- Carries a 15.5 kg battery in and out of a robot's hull like a drawer.
- Datum: the hull's middle plane (x) and the rear rib's centre line (y, forward); heights from the ribs' tops.
- It slides on three ribs, 30 mm wide, at y 0, 180 and 335.
- Side guides: edges at x ±117, with stop faces at y 14 from x 104 outward. Keepers reach in to x ±111 at height 2.5.
- The battery is 180 wide and stands from y 28 to 428. Two straps hold it by feet with holes at x ±102, y 110 and 350; each foot pulls up with 250 N.
- The battery's connector hangs at height 4 over the rear rib, on rubber feet 20 across at x ±88, y 0.
- Front wall: inner face at y 425, opening 238 wide.
- Damp, dusty; 40 a year.

The ribs carry the weight, so the drawer only has to slide, stop and hold the straps. A flat 2 mm sheet of 5052 does that: it slips under the keepers with 0.5 mm to spare, doesn't rust, and needs only the laser.

It is 232 mm wide, 1 mm clear of each guide and 3 mm of each side of the opening. Its edges lie 5 mm under the keepers, so the battery can't jump. The front edge ends at y 423, 2 mm behind the wall's inner face.

The shoulders meet the stops at y 14. Between them a tongue 140 mm wide runs on to y −5, so the rear end rests on the rear rib. It passes under the connector with 2 mm above it and 8 mm beside each rubber foot.

Four 5 mm holes take pressed-in M5 studs for the straps, flush below so that they pass the ribs. Corners are rounded to 4 mm.

The model, in CadQuery:

```python
"""Battery tray."""

import cadquery as cq


def grid(us, vs):
    return [(u, v) for u in us for v in vs]


def pair(u, about=0):
    return (about - u, about + u)


hull_end = 428
floor_t = 3
wall_in = hull_end - floor_t
sheet_t = 2
strap_ys = (110, 350)
strap_x = 102
strap_studs = grid(pair(strap_x), strap_ys)
drawer_half = 116
drawer_stop = 14
drawer_tongue = (70, -5)

(half, rear), front = drawer_tongue, wall_in - 2
right = [(half, rear), (half, drawer_stop), (drawer_half, drawer_stop), (drawer_half, front)]
tray = (
    cq.Workplane("XY")
    .polyline(right + [(-x, y) for x, y in right[::-1]])
    .close()
    .extrude(sheet_t)
    .edges("|Z")
    .fillet(4)
    .faces(">Z")
    .workplane(origin=(0, 0, 0))
    .pushPoints(strap_studs)
    .hole(5)
)

result = tray
```
